When the fingers of a powered glove curl, the reaction lifts the front of the pad on the back of the hand. A strap through the web between index and middle finger holds it down.
- Datum: middle of the wrist edge; x forward, turned 10° to the thumb; z out of the back; mm.
- Fixed end: sewn on the back near x 27, y -14, z 22.
- Way: over the back to x 109, y 1, z 42; down through the web near x 127, y 0, from z 32 to z 5; back under the hand to x 30, y 0, z -23.
- Loose end: closes on the palm by a hook patch, 16 × 9 × 1, sewn beneath it from 4 to 20 from its end.
- On the back it passes between two rows of plastic flanges, 17 wide, which converge toward the wrist: about 10 is free between their edges at the knuckles, 8 near x 65 and 6 near x 52. The clamps that stand on the flanges are 14.7 wide; near x 52 only the index finger's row has one.
- Pull: two fingers at 0.21 N m over 0.1 m, about 4 N.
- Bare skin in the web. Numbers: 20,000 a year.

4 N is a light pull, so comfort and room settle the width. The flanges leave only about 10 mm between them at the knuckles and 6 to 8 mm nearer the wrist, so the strap cannot lie wholly between them: its edges ride on the flanges. Beside the clamps just (17 − 14.7) / 2 = 1.15 mm of each flange is free. That makes about 10 + 2.3 = 12.3 mm between the clamps at the knuckles and 8 + 2.3 = 10.3 mm near x 65, so the strap must not be made wider there. Near x 52, where 6 + 2.3 = 8.3 mm would be too little, only the index finger's row has a clamp, and the strap, 10 mm wide, lies further over the other flange. It starts 14 mm wide at its sewn tab, narrows to between 9 and 11.5 mm on its way past them, and is 9.5 to 11 mm wide in the web. It widens again to 14 mm at the loose end, which covers the hook patch and gives fingers something to pull.

It is faced neoprene, 1.5 mm thick and about 232 mm long. The line swings from side to side along the hand, so the blank is a curved outline. A steel-rule die cuts it, and pins in the die prick the corners of the two stitch boxes in the same stroke, one for the tab and one for the patch. It must not be cut by laser: neoprene contains chlorine, and gives off hydrogen chloride when it burns. The cloth is then set over a hand form. Both ends are well rounded, so no corner lifts or scratches.

The stitch box of the patch is shorter than the tab's. A box like the tab's, 15.6 mm long, would run from 5 to 20.6 mm from the loose end, but the patch stops at 20 mm, so the inner cross seam would miss it by 0.6 mm. This box is therefore 12 mm long and centred on the patch, from 6 to 18 mm from the end, which leaves 2 mm of patch beyond each cross seam.

CAD program (build123d, mm):

```python
"""Index strap. The origin lies at x 27.5, y 0, z 22.4 from the brief's datum, in the middle of the cloth's thickness; x runs forward in the plane of the sewn tab, which rises by 16°, and z points out of the back."""

import math
from itertools import accumulate
from build123d import *

CLOTH_T = 1.5
STRAPS = {
    "thumb": ((26, -27), [(27, -9.5, 22.3, 18, 0), (45, -4.5, 27, 13.5, 30), (70, -3.5, 28, 18, 100), (122, -5.5, 32, 22, 5), (120.5, -5.5, 13, 22, 10), (74, -3, -39.5, 22, 25), (41.5, -30.5, -42, 22, 30), (4.5, -32.5, -31.6, 22, 0)]),
    "index": ((10, 0), [(27.5, -14, 22.4, 14, 0), (52, -4.5, 29.4, 10, 30), (63, 0, 31.5, 9.5, 60), (85, 2, 36.9, 11.5, 60), (109, 1, 42.5, 9, 15), (130, 1.5, 32.5, 9.5, 6), (124, -2.5, 5, 11, 8), (65, 2, -20.7, 13, 10), (30.5, 0.5, -22.6, 14, 0)]),
    "ring": ((2, 10), [(34.5, -29, 25, 10, 0), (58, -28.5, 35.7, 5, 20), (83, -28.3, 42.5, 5, 30), (107.5, -27, 42.7, 5, 4), (119, -27, 27.5, 9, 6), (116, -28, 8, 10, 8), (62.5, -13, -18.8, 12, 10), (28, -12, -21.1, 13, 0)]),
}
STITCH_L, STITCH_EDGE, STITCH_DEPTH = 20, 5, 0.3
PATCH_STITCH_L, PATCH_STITCH_EDGE = 12, 6  # the hook patch lies from 4 to 20 from the loose end, and its box 2 inside that


def bend(length, angle):
    """Moves along x by length, on an arc that turns down by angle."""
    if not angle:
        return Pos(length, 0, 0)
    radius = length / math.radians(angle)
    return Pos(0, 0, -radius) * Rot(0, angle, 0) * Pos(0, 0, radius)


def spot(place, x=0, y=0, z=0):
    return (place * Pos(x, y, z)).position


def heading(place, x=0, y=0, z=0):
    return (spot(place, x, y, z) - place.position).normalized()


def stretch_places(start, stretches):
    """For each stretch: where it begins in the blank, its length, its angle and its place."""
    begins = list(accumulate((length for length, _ in stretches), initial=start))
    places = list(accumulate((bend(*s) for s in stretches), lambda a, b: a * b, initial=Location()))
    home = next(place * bend(-x, -x * angle / length) for x, (length, angle), place in zip(begins, stretches, places) if x <= 0 < x + length).inverse()
    return [(x, *s, home * place) for x, s, place in zip(begins, stretches, places)]


def rolled(blank, start, stretches, t=CLOTH_T):
    with BuildPart() as part:
        for x, length, angle, place in stretch_places(start, stretches):
            if not angle:
                flat = blank & Face.make_rect(length, 500, Plane((x + length / 2, 0, 0)))
                extrude(place * Pos(-x, 0, 0) * flat, amount=t / 2, both=True)
                continue
            rings = []
            count = max(6, round(abs(angle) / 10))
            for k in range(count + 1):
                at = x + length * min(max(k / count, 1e-7), 1 - 1e-7)
                across = (blank & Edge.make_line((at, -250, 0), (at, 250, 0))).edges()[0]
                y0, y1 = sorted(v.Y for v in across.vertices())
                here = place * bend(length * k / count, angle * k / count)
                rings.append(Wire.make_polygon([spot(here, 0, y, z) for y, z in ((y0, -t / 2), (y1, -t / 2), (y1, t / 2), (y0, t / 2))]))
            add(Solid.make_loft(rings))
    return part.part


def strap_cut(corners, tabs=True):
    """Blank, start and stretches of a strap that runs round its corners."""
    legs = [(math.hypot(b[0] - a[0], b[2] - a[2]), math.degrees(math.atan2(b[2] - a[2], b[0] - a[0]))) for a, b in zip(corners, corners[1:])]
    turns = [0, *((a[1] - b[1] + 180) % 360 - 180 for a, b in zip(legs, legs[1:])), 0]
    cuts = [c[4] * math.tan(math.radians(abs(turn) / 2)) for c, turn in zip(corners, turns)]
    stretches, marks, x = [], [], 0
    for k, (length, _) in enumerate(legs):
        a, b, flat = corners[k], corners[k + 1], length - cuts[k] - cuts[k + 1]
        marks += [(x + s, *(a[i] + (b[i] - a[i]) * (cuts[k] + s) / length for i in (1, 3))) for s in (0, flat)]
        stretches += [(flat, 0), (b[4] * math.radians(abs(turns[k + 1])), turns[k + 1])]
        x += flat + stretches[-1][0]
    with BuildSketch() as blank:
        Polygon(*((s, v - w / 2) for s, v, w in marks), *((s, v + w / 2) for s, v, w in reversed(marks)), align=None)
        for end, corner in ((0, corners[0]), (-1, corners[-1])):
            fillet(blank.vertices().group_by(Axis.X)[end], 0.42 * corner[3] if tabs else 2)
    return blank.face(), 0, stretches[:-1]


def blank_spot(blank, x):
    """The middle of a strap's blank at x, turned along it."""
    a, b = ((blank & Edge.make_line((s, -250, 0), (s, 250, 0))).edges()[0].center().Y for s in (x - 1, x + 1))
    return Pos(x, (a + b) / 2, 0) * Rot(0, 0, math.degrees(math.atan2(b - a, 2)))


def stitch_boxes(name):
    """In the blank, the lines of the box stitches: one holds the tab on the back, the other the hook patch."""
    corners = STRAPS[name][1]
    blank, boxes = strap_cut(corners)[0], []
    for way, width, end in ((1, corners[0][3], 0), (-1, corners[-1][3], blank.bounding_box().max.X)):
        length, edge = (STITCH_L * min(width / 18, 1), STITCH_EDGE) if way > 0 else (PATCH_STITCH_L, PATCH_STITCH_EDGE)
        with BuildSketch() as box:
            with Locations(blank_spot(blank, end + way * (edge + length / 2))):
                RectangleRounded(length, width * 0.45, 1)
        boxes.append(box.face())
    return boxes


name = "index"

cut = strap_cut(STRAPS[name][1])
body, boxes, stretches = rolled(*cut), stitch_boxes(name), stretch_places(*cut[1:])
with BuildPart() as part:
    add(body)
    for box, (begin, _, _, place) in zip(boxes, (stretches[0], stretches[-1])):
        seam = Face(box.outer_wire().offset_2d(0.25), [box.outer_wire().offset_2d(-0.25)])
        needle = place * Pos(-begin, 0, -2 * CLOTH_T) * Solid.extrude(seam, (0, 0, 4 * CLOTH_T))
        add(needle.cut(Pos(heading(place, z=-1) * STITCH_DEPTH) * body), mode=Mode.SUBTRACT)

result = part.part
```
